An infrared distance sensor looks forward from beneath a robot's floor, and this part carries it. Thirty a year.
- The sensor has two 3.2 mm holes, 37 mm apart on its middle line. Its lugs span 44.5 mm and its body is 13 mm high.
- The floor's underside is 69 mm above the ground and has two M3 threads, 24 mm apart. The sensor's mounting face should stand 13 mm ahead of them.
- Further forward, a wall hangs 2 mm below the floor; the sensor must see under it.
- Nothing may come within 45 mm of the ground.
- If the robot runs onto something at that height, it can push with 155 N.

A simple angle of 2 mm aluminium 5052-H32, laser-cut and folded once, joins a horizontal floor to an upright sensor.

The sensor's middle goes 11 mm below the floor. Its top is then 4.5 mm down, under the edge of the wall ahead, and its lowest point is still 51.5 mm off the ground. The leg ends 16 mm down.

The leg is 46 mm wide, just enough to back the lugs fully. If an obstacle catches the sensor's lower edge, 155 N × 16.5 mm over (46 − 6.8) × 2²/6 gives 98 MPa in the foot at its screw holes, well under this alloy's yield of about 190 MPa, so the bracket stands a full push. Softer folding grades can yield below 98 MPa and won't do.

The foot reaches 20 mm back, which leaves 7 mm of metal behind the floor screws to lever against. All holes are 3.4 mm. The lower corners are rounded, and the bracket is tumbled and painted black.

The model, in build123d:

```python
"""Ranger bracket.

z = 0 is the floor's underside and y = 0 the sensor's mounting face; forward is -y.
RANGER_Y and RANGER_SCREWS are measured from the robot's middle.
"""

import math
from build123d import *

SIDES = (-1, 1)
CLEAR = {2: 2.4, 2.5: 2.9, 3: 3.4, 4: 4.5}  # clearance holes by thread
SHEET = 2  # thickness of the aluminium
RANGER_Y, RANGER_DROP, RANGER_PITCH, RANGER_BRACKET_W, RANGER_FOOT_X, RANGER_FOOT = -88, 11, 37, 46, 12, 20


def at(origin, z=(0, 0, 1), x=None):
    """The place whose z axis points along z."""
    return Plane(origin=origin, z_dir=z, x_dir=x).location


def strip(points, t, plane=Plane.XZ):
    """Section of a bent strip t thick whose middle line has its corners at points."""
    line = [Vector(p) for p in points]
    ways = [(b - a).normalized() for a, b in zip(line, line[1:])]
    turns = list(zip(ways[:1] + ways, ways + ways[-1:]))
    mitres = [Vector(0, 0, 1).cross(a + b) * (t / 2 / (1 + a.dot(b))) for a, b in turns]
    with BuildSketch(plane) as section:
        Polygon(*[p - m for p, m in zip(line, mitres)], *[p + m for p, m in zip(line, mitres)][::-1], align=None)
        for p, m, (a, b) in list(zip(line, mitres, turns))[1:-1]:
            inward = m * math.copysign(1, a.cross(b).Z)
            fillet(section.vertices().sort_by_distance(p + inward)[0], t)
            fillet(section.vertices().sort_by_distance(p - inward)[0], 2 * t)
    return section.sketch


RANGER_SCREWS = [(s * RANGER_FOOT_X, RANGER_Y + RANGER_FOOT - 7) for s in SIDES]

m = SHEET / 2
with BuildPart() as bracket:
    extrude(strip([(RANGER_FOOT, -m), (m, -m), (m, -RANGER_DROP - 5)], SHEET, Plane.YZ), RANGER_BRACKET_W / 2, both=True)
    fillet(bracket.edges().filter_by(Axis.Y).group_by(Axis.Z)[0], 2)
    with Locations(*[(x, y - RANGER_Y) for x, y in RANGER_SCREWS]):
        Hole(CLEAR[3] / 2, SHEET)
    with Locations(*[at((s * RANGER_PITCH / 2, 0, -RANGER_DROP), (0, -1, 0)) for s in SIDES]):
        Hole(CLEAR[3] / 2, SHEET)

result = bracket.part
```
